A sliding carriage needs a soft end stop. Two of these act together at each end of travel, on the face of an aluminium end block.

Each has a plain hole there, 4 mm across and 6 mm deep. Taking the hole's centre as datum, a beam begins 5 mm below it and a belt runs 7 mm to one side. The carriage meets the stop with a flat metal plate, whose lower edge lies 1.5 mm below the hole's centre.

Worst case is 5 kg at 300 mm/s, or 0.23 J for the pair, while the motor may still push with 42 N. The stop may take up to 5 mm of the travel. It should push in by hand without glue and stay in. We use 2,400 a year, indoors.

Each bumper takes half of 0.23 J, about 0.11 J, and half of the motor's 42 N, which adds about 0.02 J for each millimetre that the head gives. It must then spring back. TPU does that and resists tearing, and at 2,400 a year a small injection mould is justified.

The head is 8 mm across and 4 mm high. It stays 1 mm clear of the beam and 3 mm clear of the belt, and uses 4 of the 5 mm allowed. Its side has 1° of draft, and the striking edge is rounded by 0.8 mm.

The stem replaces glue. At 4.3 mm it is tight in the 4 mm hole, and two barbs of 4.6 mm widen towards the head, so they fold going in and bite coming out. A 0.5 mm chamfer starts it. The stem is 4.5 mm long, which leaves 1.5 mm at the bottom of the hole, so the head seats.

The plate covers only about four fifths of the striking face, so how far the head compresses at full speed is still to be tested.

The model, in build123d:

```python
"""Bumper."""

from math import radians, tan
from build123d import *

BUMPER_D = 8
BUMPER_H = 4
STEM_D = 4.3
STEM_L = 4.5
BARB_D, BARB_L, BARB_AT = 4.6, 1.2, (1, 2.6)
LOW = (Align.CENTER, Align.CENTER, Align.MIN)
HIGH = (Align.CENTER, Align.CENTER, Align.MAX)

with BuildPart() as bumper:
    Cone(BUMPER_D / 2, BUMPER_D / 2 - BUMPER_H * tan(radians(1)), BUMPER_H, align=LOW)
    fillet(bumper.edges().sort_by(Axis.Z)[-1], 0.8)
    Cylinder(STEM_D / 2, STEM_L, align=HIGH)
    chamfer(bumper.edges().sort_by(Axis.Z)[0], 0.5)
    with Locations(*[(0, 0, -z) for z in BARB_AT]):
        Cone(STEM_D / 2, BARB_D / 2, BARB_L, align=HIGH)

result = bumper.part
```
